Six splice trays in a wall box turn on this support like pages, each by 95.5°, and must stay shut or raised by themselves against up to 50 N mm of their own weight. Measured from its screw seats (z) and the box's end (x), the pivots lie at x 83, z 53 and then step by -11 and +10 mm; each is a 3 mm pin, 45 mm long, through two tray arms that fill 19 to 22.5 mm either side of the centreline, and each arm has a lobe of 6 mm radius from 101 to 164° above the tray's own direction, and a 3.3 mm hub elsewhere. The top tray's upper face is 9.5 mm above its pivot and needs a stop when raised. Four 2.9 mm screws hold the support at x 25 and 82, 32 mm either side; a lid's ribs pass at z 131, but one of them, 1.8 mm thick at x 7.5, hangs down to z 121; 20,000 are needed a year.

The stepped pivots ask for two sloping cheeks. I put them inside the trays' arms, 18.7 mm from the centreline, with closed 3.2 mm bores, so a pin can't jump out.

To hold the trays I add no springs. Each cheek has a finger for every tray, slit free and standing out to 26 mm, past the arm. Its rounded nose rides over the lobe and drops behind it at either end of the swing. The finger is 3 mm thick and 23 mm long, and the lobe lifts it 0.9 mm: a strain of 1.5 x 3 x 0.9 / 23² = 0.8%, which ABS stands repeatedly. The slits end in round holes, so they don't start cracks.

The cheeks run up past the top pivot to z = 126, where the raised top tray leans on them, and on behind the back as stiffening ribs.

It is one ABS V0 moulding on a 2.5 mm base. A slide on each side forms the bores and fingers.

CAD program (CadQuery, mm):

```python
"""Tray spine. Two sloping cheeks with a closed bearing and a detent finger for each tray, and tops that stop the top one; z = 0 lies 12 mm below the screw seats."""

from math import atan, cos, degrees, radians, sin, sqrt
import cadquery as cq

WALL = 3
DEEP_DRAFT = 0.5  # the cheeks and the back thin toward their tops
CLEAR = 3.4
BOSS_DEPTH = 9
TAB = 2.5
DECK = WALL + BOSS_DEPTH  # height of the screw seats
PIN_BORE = 3.2
TRAYS, TRAY_PITCH, TRAY_STEP = 6, 10, 11
TRAY_FLOOR = 2
LID = 1.5
TRAY_TOP = TRAY_PITCH - TRAY_FLOOR
CHEEK = (14.3, 18.7)
LOBE, NOSE, LIFT = 6, 2.5, 0.9  # radii of the lobe on each arm and of the nose that rides on it; the nose's travel
FINGER, FINGER_LENGTH, FINGER_REACH, SLIT = 3, 23, 26, 1.2
NOSE_X = -(LOBE + NOSE - LIFT)
FINGER_X = -LOBE - 0.3 - FINGER / 2
STOP_RIB = 3  # the cheeks run on behind the spine's back, and stiffen the stop of the raised trays
SPOOL_HEIGHT = 60
PIVOTS = [(83 - k * TRAY_STEP, WALL + SPOOL_HEIGHT + TRAY_FLOOR + k * TRAY_PITCH) for k in range(TRAYS)]
TRAY_SWING = round(2 * degrees(atan(TRAY_STEP / TRAY_PITCH)), 1)  # past upright, where a tray lies on the next
SPINE_FEET = [(x, dy) for x in (25, 82) for dy in (-32, 32)]


def nose_height(r, x):
    """Half the height of a nose of radius r, at x from the pivot."""
    return sqrt(r**2 - (x - NOSE_X) ** 2)


def finger_outline(plane, grow, length):
    """A detent finger and its nose, about the pivot."""
    rear, fore = FINGER_X - FINGER / 2 - grow, FINGER_X + FINGER / 2 + grow
    r = NOSE + grow
    return (
        plane.moveTo(rear, -length)
        .lineTo(fore, -length)
        .lineTo(fore, -nose_height(r, fore))
        .threePointArc((NOSE_X + r, 0), (rear, nose_height(r, rear)))
        .close()
    )


def slit_outline(plane):
    """The slit that runs around a finger and its nose, with round ends."""
    rear, fore = FINGER_X - FINGER / 2, FINGER_X + FINGER / 2
    left, right = rear - SLIT, NOSE_X + NOSE + 0.4
    r = NOSE + SLIT
    bulge = nose_height(r, right)
    return (
        plane.moveTo(rear, -FINGER_LENGTH)
        .threePointArc((rear - SLIT / 2, -FINGER_LENGTH - SLIT / 2), (left, -FINGER_LENGTH))
        .lineTo(left, r)
        .lineTo(right, r)
        .lineTo(right, bulge)
        .threePointArc((NOSE_X + r, 0), (right, -bulge))
        .lineTo(right, -FINGER_LENGTH)
        .lineTo(fore + SLIT, -FINGER_LENGTH)
        .threePointArc((fore + SLIT / 2, -FINGER_LENGTH - SLIT / 2), (fore, -FINGER_LENGTH))
        .lineTo(fore, -nose_height(NOSE, fore))
        .threePointArc((NOSE_X + NOSE, 0), (rear, nose_height(NOSE, rear)))
        .close()
    )


(x_low, z_low), (x_top, z_top), (inner, outer) = PIVOTS[0], PIVOTS[-1], CHEEK
swing, reach, face = radians(TRAY_SWING), 24, TRAY_TOP + LID
stop_x, stop_z = x_top + reach * cos(swing) - face * sin(swing), z_top + reach * sin(swing) + face * cos(swing)
base = DECK + TAB
foot_x = stop_x - 0.5
back = foot_x - 3.5
rib_x, end_x = back - STOP_RIB, x_low + 10

# Two cheeks joined by the back
plan = (
    cq.Sketch()
    .polygon([
        (rib_x, -2 * outer), (end_x, -2 * outer), (end_x, -inner), (foot_x, -inner),
        (foot_x, inner), (end_x, inner), (end_x, 2 * outer), (rib_x, 2 * outer),
        (rib_x, inner), (back, inner), (back, -inner), (rib_x, -inner), (rib_x, -2 * outer),
    ])
    .vertices(cq.selectors.BoxSelector((back - 1, -inner - 1, -1), (foot_x + 1, inner + 1, 1)))
    .fillet(1)
)
spine = cq.Workplane("XY", origin=(0, 0, base)).placeSketch(plan).extrude(stop_z - base, taper=DEEP_DRAFT)

toe, top = (x_low + 4.5, z_low + 1.5), (x_top + 4.5 - TRAY_STEP, z_top + 1.5 + TRAY_PITCH)
side = (
    cq.Workplane("XZ")
    .polyline([(0, base), (toe[0] + 0.5, base), toe, top, (stop_x + 0.3, top[1]), (stop_x, stop_z), (0, stop_z)])
    .close()
    .extrude(outer, both=True)
)
spine = spine.intersect(side)

# Each finger stands out past the tray's arm, and is slit free of its cheek
for x, z in PIVOTS:
    for y in (FINGER_REACH, -outer):
        plane = cq.Workplane("XZ", origin=(x, y, z))
        spine = spine.union(finger_outline(plane, SLIT / 2, FINGER_LENGTH + 4).extrude(FINGER_REACH - outer))
for x, z in PIVOTS:
    plane = cq.Workplane("XZ", origin=(x, 0, z))
    spine = spine.cut(slit_outline(plane).extrude(FINGER_REACH, both=True))
    spine = spine.cut(plane.circle(PIN_BORE / 2).extrude(FINGER_REACH, both=True))

# The foot, with a fillet around all that stands on it
foot_low, foot_high = rib_x - 2.5, x_low + 7.5
foot = (
    cq.Workplane("XY", origin=((foot_low + foot_high) / 2, 0, DECK))
    .rect(foot_high - foot_low, 76)
    .extrude(TAB)
    .edges("|Z")
    .fillet(5)
)
spine = (
    spine.union(foot)
    .edges(cq.selectors.BoxSelector((rib_x - 1, -outer - 1, base - 0.1), (toe[0] + 1.5, outer + 1, base + 0.1)))
    .fillet(TAB / 2)
)
spine = spine.cut(cq.Workplane("XY", origin=(0, 0, DECK)).pushPoints(SPINE_FEET).circle(CLEAR / 2).extrude(TAB))

result = spine
```
